- Draws a tool holder into the Morse 4 taper of a boring spindle, and pushes it out again when the taper sticks. One per machine, 40 a year.
- Heights are from the spindle's mouth, up positive.
- Spindle: M56 × 2 thread, 0 to 28.
- Holder: a flange 52 across, from -10 to -4, and below it a shank of 44. A 6 mm bar can be put through the shank at -21.
- The quill's end ring, 80 across, faces the nut at 35 and does not turn.
- Tightened with a hand spanner, taken as 40 N m.
- Turns with the spindle at up to 1,992 rpm, in chips and cutting oil.
- The nut should stand out no further than the ring.

The nut has to push both ways. Inside, a lip with a 45 mm hole passes the shank and catches the 52 mm flange from below. At 40 N m the thread pulls with about 40 / (0.2 × 0.056) = 3.6 kN, or 7 N/mm² on the lip.

The lip is 6 thick and ends at -16. The bar's upper edge is at -18, so after one turn back the nut bears on the bar and forces the holder out of the taper.

Upward, the nut reaches to 32. That covers the whole spindle thread and leaves 3 mm to the ring that stands still.

At 72 outside, the wall is 8 thick and stays inside the ring. Two 6 mm holes take a pin spanner. They lie opposite each other, so they don't unbalance the spindle, and stop 3 mm short of the thread, which keeps chips out.

It is turned and threaded from C45 bar: a round part in small numbers, with a low load.

The part in FreeCAD (millimetres):

```python
"""Nose nut. It draws the holder into the taper; the origin is on the spindle's mouth."""

import FreeCAD as App
import Part
from FreeCAD import Vector

REAR = Vector(1, 0, 0)
FRONT = Vector(-1, 0, 0)
NOSE_THREAD = 56
HOLDER_FLANGE_Z = (-10, -4)

lead = 0.8
edge = 1.5

# Half section (r, z), with the chamfers and the bore's lead-ins
points = [
    (45 / 2 + lead, -16),
    (72 / 2 - edge, -16),
    (72 / 2, -16 + edge),
    (72 / 2, 32 - edge),
    (72 / 2 - edge, 32),
    (NOSE_THREAD / 2 + lead, 32),
    (NOSE_THREAD / 2, 32 - lead),
    (NOSE_THREAD / 2, HOLDER_FLANGE_Z[0]),
    (45 / 2, HOLDER_FLANGE_Z[0]),
    (45 / 2, -16 + lead),
]
section = Part.Face(Part.makePolygon([Vector(0, r, z) for r, z in points + points[:1]]))
nut = section.revolve(Vector(0, 0, 0), Vector(0, 0, 1), 360)

# Blind radial holes
for way in (FRONT, REAR):
    nut = nut.cut(Part.makeCylinder(6 / 2, 40 - 31, Vector(0, 0, 10) + way * 31, way))

result = nut
Part.show(result)
```
